Each compartment of a letter-sorting cart needs a floor that drops open under its own weight when a latch lets go. The sorter has 132 compartments, and one sorter is built a year.

Sizes are in mm, from the middle of the compartment's left wall and from the hinge axis.

- Side-to-side room: walls 0.8 thick, centred at 0 and 45.
- Front and rear plates: 3 thick, 324 apart inside, with a 3.2 hole in each for the hinge, at 42.8.
- Latch: a 3 thick plate, from 0.65 to 3.65 in front of the front plate's outer face. It takes hold of the door between 9 and 12, on a ledge that begins at 10.1 and lies 0.75 below the hinge axis.
- The front plate is notched from 7.5 to 15, open downward, to let the door reach the latch.
- Load: a letter of 60 g that falls from 0.35 m and may lie at any point.
- Dry room with paper dust; no oil.

Hinge, floor and catch can all be one flat piece, so I cut the door by laser from 1.5 mm aluminium with nothing to bend or join. Half that thickness also puts its underside on the latch's ledge.

Two tabs 2.5 mm wide are the hinge pins. Their diagonal is 2.9 mm, so they turn freely in the 3.2 mm holes, even with dust. They end flush with the outer faces. The panel leaves about 0.6 mm to each wall and 0.3 mm at each end.

A finger 3 mm wide and 7 mm long reaches across the latch plate. With a letter at the free edge it carries about 1.1 N, which is 5 MPa at its root; a landing twenty times as hard still stays near 110 MPa.

Only one corner is latched, so the panel twists. A letter at the far corner makes it sag about 0.3 mm. In 0.8 mm sheet that would be over six times as much.

CAD program (CadQuery, mm):

```python
"""Door. About its two trunnions, which turn in the cart's sides; the latch holds its finger."""

import cadquery as cq


def span(ends):
    return ends[1] - ends[0]


CART_Y = (300, 630)
SIDE_T = 3
CART_INSIDE = CART_Y[1] - CART_Y[0] - 2 * SIDE_T
TRUNNION_W = 2.5
DOOR_L, DOOR_T, FINGER_X, FINGER_W, FINGER_L, DOOR_PLAY = 41.8, 1.5, -33.8, 3, 7, 0.3

half = CART_INSIDE / 2 - DOOR_PLAY

door = (
    cq.Workplane("XY")
    .moveTo(-DOOR_L, 0)
    .box(DOOR_L + TRUNNION_W / 2, 2 * half, DOOR_T, centered=(False, True, True))
)
trunnions = cq.Workplane("XY").box(TRUNNION_W, span(CART_Y), DOOR_T)
finger = (
    cq.Workplane("XY")
    .moveTo(FINGER_X, -half - FINGER_L)
    .box(FINGER_W, FINGER_L, DOOR_T, centered=(False, False, True))
)

result = door.union(trunnions).union(finger)
```
